- Removable side cover of a rooftop fan cabinet, taken off for servicing the drive. 1,200 a year.
- Datum: middle of the opening at floor level, in the plane of the cabinet's side; x along the side, z up, depth inward.
- Post faces at x ±245.8. Behind them, lips from x ±225.8 to ±245.8 form a seat 20 deep, starting 0.5 above the floor.
- A foam strip 6 wide goes between cover and lips: 4 thick, 2.6 when squeezed.
- The lid's rim hangs outside the side plane down to z 550; the lid's underside is at z 578.8.
- The floor's skirt lies 1.2 deep and runs down to z -55.
- Brackets with M6 threads at x ±217.8, z 32, their faces 21.2 deep.
- Suction of up to 250 Pa with the intake filter blocked, about 70 N in all. Rain runs down the outside. One person takes it off.

The cover should seal by itself and shed water. I fold it from 1.2 mm galvanised sheet. Both sides turn back 17.4 mm, which with 2.6 mm of squeezed foam fills the 20 mm seat. They end in 9 mm return lips that carry the foam. Each lip is folded before its side, and folding the side then needs a gooseneck punch, which clears the lip. The cover is 487.6 mm wide, with 2 mm of play at each post.

The top reaches z 565 and tucks 15 mm behind the lid's rim, with about 14 mm free above it for lifting. Only the foot therefore needs bolts. A plain top edge is too weak for that: nothing backs it between the posts, and at 250 Pa its middle bows in by about 5 mm, which opens a slot behind the rim that draws in air and rain. This edge therefore has a flange turned back 15 mm, ending 3 mm short of each side, which keeps the bow below 0.5 mm. About a quarter of the 70 N falls on it, and even without help from the face it bows only 5 × 17.5 × 488³ / (384 × 210,000 × 338) = 0.37 mm. The sides stop 3 mm below the top, so that the flange can be folded before them and their punch ends short of it. The foot laps 25 mm down over the skirt, then turns out at 45° until it stands 9 mm proud. Water drips off that edge, and it serves as a pull.

Two 8.7 mm holes take self-clinching spacers, which stop the bolts from bending the sheet inward.

CAD program (FreeCAD, mm):

```python
"""Door. Origin in the middle of its face, level with the floor; y is up (the brief's z) and z points outward, against the brief's depth. The sides seal on foam; top and foot are plain laps, and the drip edge serves as a pull."""

import FreeCAD as App
import Part
from FreeCAD import Vector

SKIN = 1.2
RELIEF = 2.5  # thicknesses that a flange stops short of a corner
CLINCH = (8.7, 11, 4)
FOAM_SET = 2.6
LENGTH = 610
END = LENGTH / 2 - SKIN
POST = 58
REBATE = 20
JAMB = END - POST
DOOR_H = 565
DOOR_GAP = 2
DOOR_LAP = 25
DOOR_LIP = 9
DOOR_FLANGE = 15  # stiffens the top edge against suction
DOOR_HALF, DOOR_DEPTH = JAMB - DOOR_GAP, REBATE - FOAM_SET
BRACKET_NUT = (26, 32)
BRACKET_X = JAMB - 2
DRIP = 9
BOTH = (-1, 1)
DOOR_BOLTS = [(s * (BRACKET_X - BRACKET_NUT[0]), BRACKET_NUT[1]) for s in BOTH]


def folded(t, face, sweep):
    """Bent sheet, extruded along sweep: one face runs through the points of face, the metal lies to their left, seen against sweep. Inside radii are t."""
    axis = Vector(sweep).normalize()
    along = [(b - a).normalize() for a, b in zip(face, face[1:])]
    left = [axis.cross(d) for d in along]
    back = [p + (u + v) * (t / (1 + u.dot(v))) for p, u, v in zip(face, left[:1] + left, left + left[-1:])]
    sheet = Part.Face(Part.makePolygon([*face, *back[::-1], face[0]])).extrude(sweep)
    for p, q, u, v in zip(face[1:], back[1:], left, left[1:]):
        outside, inside = (p, q) if u.cross(v).dot(axis) > 0 else (q, p)
        for corner, r in ((outside, 2 * t), (inside, t)):
            middle = corner + sweep * 0.5
            bend = [e for e in sheet.Edges if (e.CenterOfMass - middle).Length < 1e-4]
            sheet = sheet.makeFillet(r, bend)
    return sheet


edge = [(DOOR_HALF - DOOR_LIP, -DOOR_DEPTH), (DOOR_HALF, -DOOR_DEPTH), (DOOR_HALF, 0)]
panel = folded(
    SKIN,
    [Vector(x, DOOR_H - RELIEF * SKIN, z) for x, z in edge + [(-x, z) for x, z in edge[::-1]]],
    Vector(0, -(DOOR_H - RELIEF * SKIN - DOOR_GAP), 0),
)
flange_half = DOOR_HALF - RELIEF * SKIN
across = Vector(2 * flange_half, 0, 0)
foot = folded(
    SKIN,
    [Vector(-flange_half, y, z) for y, z in [(DOOR_GAP, 0), (-DOOR_LAP, 0), (-DOOR_LAP - DRIP, DRIP)]],
    across,
)
top = folded(
    SKIN,
    [Vector(-flange_half, y, z) for y, z in [(DOOR_H, -DOOR_FLANGE), (DOOR_H, 0), (DOOR_H - RELIEF * SKIN, 0)]],
    across,
)
door = panel.fuse(foot).fuse(top).removeSplitter()
for x, y in DOOR_BOLTS:
    door = door.cut(Part.makeCylinder(CLINCH[0] / 2, 3 * SKIN, Vector(x, y, -2 * SKIN)))

result = door
Part.show(result)
```
